On the brow of a delivery robot sit a depth camera, looking forward, and a mapping LiDAR. They need a common housing on the centreline; we make 100 a year. The robot's 3 mm acrylic face leans back by 26 degrees and rounds over into the roof with a radius of 125 mm, about a line 335 mm above the ground and 144 mm ahead of the robot's middle. The roof's crest is at 465 mm, and a deck's lower edge hangs at 505 mm.

The LiDAR is 35 mm tall on a 38 mm square base, and its window begins 11 mm up. It has two M3 threads 28 mm apart, with its lead midway between them, all 8 mm ahead of its centre. The camera is 62 x 20 mm, with two screws 54 mm apart and two 11.2 mm lenses 30 mm apart. Both leads must reach the inside of the face. It is used indoors, in plain view.

The LiDAR sets the height. Its seat at 462 mm puts the window at 473 mm, above the roof's crest, and its top at 497 mm, 8 mm under the deck.

The underside follows the curved face, the inside is hollow and the camera needs posts at an angle. At a hundred a year that suits nylon powder printing, which needs no tool and no supports; the part is then sanded and painted. Walls are 2.5 mm, except that the rearmost 22.5 mm is solid and takes the upper screw.

The ridge is 50 mm wide, enough for the LiDAR's base with a rounded edge beside it. The camera screws onto two posts behind the front, which leans back by about 10 degrees, and looks through two 12 mm holes. The underside is open, so both leads drop straight through the face; the LiDAR's passes a 14 mm hole in its seat. Two tapping screws from behind the face hold the housing, one low and one on the curve, so no screw shows. The lower screw's post reaches 15 mm from the face, so that its end sinks into the front wall, 1.2 mm deep at its axis. At 13 mm it would end 0.7 mm behind the wall there and hold only by a strip of about 7 x 2 mm, which could break as the screw is driven. In the model its cylinder is 18 mm long, of which the face cuts off 3 mm.

The model, in CadQuery:

```python
"""Camera housing. The ridge on the brow: the depth camera looks out of its front, and the mapping LiDAR stands on it."""

import math
import cadquery as cq

CLEAR = {3: 3.4, 4: 4.5, 5: 5.5, 6: 6.6, 8: 9, 10: 11, 12: 13.5}
PLUG_HOLE = 14
SHELL_T = 4
FACE_Y, FACE_Z, FACE_LEAN, CROWN_Z, ROOF_FALL, BROW_R = -331, 249, 26, 468, 2, 130
CHIN_Z = 200
FACE_T = 3
TAPE_T = 1.1
FACE_SINK = SHELL_T + TAPE_T
NOSE_W, NOSE_WALL, NOSE_TIP, NOSE_TOP, NOSE_BACK, NOSE_LENSES, LIDAR_Y = 50, 2.5, (-287, 348), (-267, 462), -175, (60, 90), -222
NOSE_SCREW_Y = 134
NOSE_SCREW_TURN = 43
NOSE_CAMERA_SCREWS = (48, 102)
NOSE_CAMERA_SEAT = 9
LIDAR_SCREWS = 14
SIDES = (1, -1)  # left, right


def sin(a):
    return math.sin(math.radians(a))


def cos(a):
    return math.cos(math.radians(a))


def tan(a):
    return math.tan(math.radians(a))


FACE = cq.Location(cq.Plane((0, FACE_Y, FACE_Z), (1, 0, 0), (0, -cos(FACE_LEAN), sin(FACE_LEAN))))
BROW_TURN = 90 - FACE_LEAN + ROOF_FALL
BROW_START = (CROWN_Z - FACE_Z) / cos(FACE_LEAN) - BROW_R * tan(BROW_TURN / 2)
FACE_BACK = -FACE_SINK - FACE_T


def on_brow(turn):
    """A place on the back of the face, so many degrees round the brow, in the face's plane."""
    return (
        cq.Location((0, BROW_START, -BROW_R))
        * cq.Location((0, 0, 0), (1, 0, 0), -turn)
        * cq.Location((0, 0, BROW_R + FACE_BACK))
    )


def head(inset):
    """The head behind the face and under the roof, as wide as the nose needs."""
    chin, crown = [FACE_Y + (z - FACE_Z) * tan(FACE_LEAN) for z in (CHIN_Z, CROWN_Z)]
    return (
        cq.Workplane("YZ")
        .workplane(offset=-NOSE_W)
        .polyline([(chin, CHIN_Z), (400, CHIN_Z), (400, CROWN_Z - (400 - crown) * tan(ROOF_FALL)), (crown, CROWN_Z)])
        .close()
        .offset2D(-inset, "intersection")
        .extrude(2 * NOSE_W)
        .edges("|X")
        .edges(cq.selectors.NearestToPointSelector((0, crown, CROWN_Z)))
        .fillet(BROW_R - inset)
    )


NOSE_SCREWS = [cq.Location((0, NOSE_SCREW_Y, FACE_BACK)), on_brow(NOSE_SCREW_TURN)]
NOSE_LEAN = math.degrees(math.atan2(NOSE_TOP[0] - NOSE_TIP[0], NOSE_TOP[1] - NOSE_TIP[1]))
NOSE_FRONT = cq.Plane((0, *NOSE_TIP), (1, 0, 0), (0, -cos(NOSE_LEAN), sin(NOSE_LEAN)))
LIDAR_HOLES = [(s * LIDAR_SCREWS, -8) for s in SIDES]


def block(inset):
    top, back = NOSE_TOP[1] - inset, NOSE_BACK - 9 * inset
    room = cq.Workplane("XY", origin=(0, back - 200, top - 200)).box(100, 400, 400)
    return (
        cq.Workplane(NOSE_FRONT)
        .workplane(offset=-inset)
        .center(0, 200 + inset)
        .slot2D(400, NOSE_W - 2 * inset, 90)
        .extrude(-130)
        .faces(cq.selectors.DirectionMinMaxSelector(NOSE_FRONT.zDir, True))
        .edges()
        .fillet(8 - inset)
        .intersect(room)
    )


def on_nose(ys, z=0):
    """The nose's front, so far out, with a point at each height."""
    return cq.Workplane(NOSE_FRONT).workplane(offset=z).pushPoints([(0, y) for y in ys])


housing = block(0).faces(">Z").edges().fillet(2).cut(block(NOSE_WALL))

screw_post = cq.Workplane(cq.Plane(FACE * NOSE_SCREWS[0])).circle(4.5).extrude(18)  # ends inside the front wall
camera_posts = on_nose(NOSE_CAMERA_SCREWS, -1).circle(3.5).extrude(-(NOSE_CAMERA_SEAT - 1))
housing = housing.union(screw_post).union(camera_posts).cut(head(FACE_SINK))

housing = housing.cut(on_nose(NOSE_CAMERA_SCREWS, -1.2).circle(1.15).extrude(-NOSE_CAMERA_SEAT))
for p in NOSE_SCREWS:
    housing = housing.cut(cq.Workplane(cq.Plane(FACE * p)).circle(1.15).extrude(10.5))

hole_depth = 2 * NOSE_WALL + 1
housing = housing.cut(on_nose(NOSE_LENSES, -hole_depth / 2).circle(6).extrude(hole_depth))
lidar = cq.Workplane("XY", origin=(0, LIDAR_Y, NOSE_TOP[1] - hole_depth / 2))
for d, points in [(CLEAR[3], LIDAR_HOLES), (PLUG_HOLE, [(0, -8)])]:
    housing = housing.cut(lidar.pushPoints(points).circle(d / 2).extrude(hole_depth))

result = housing
```
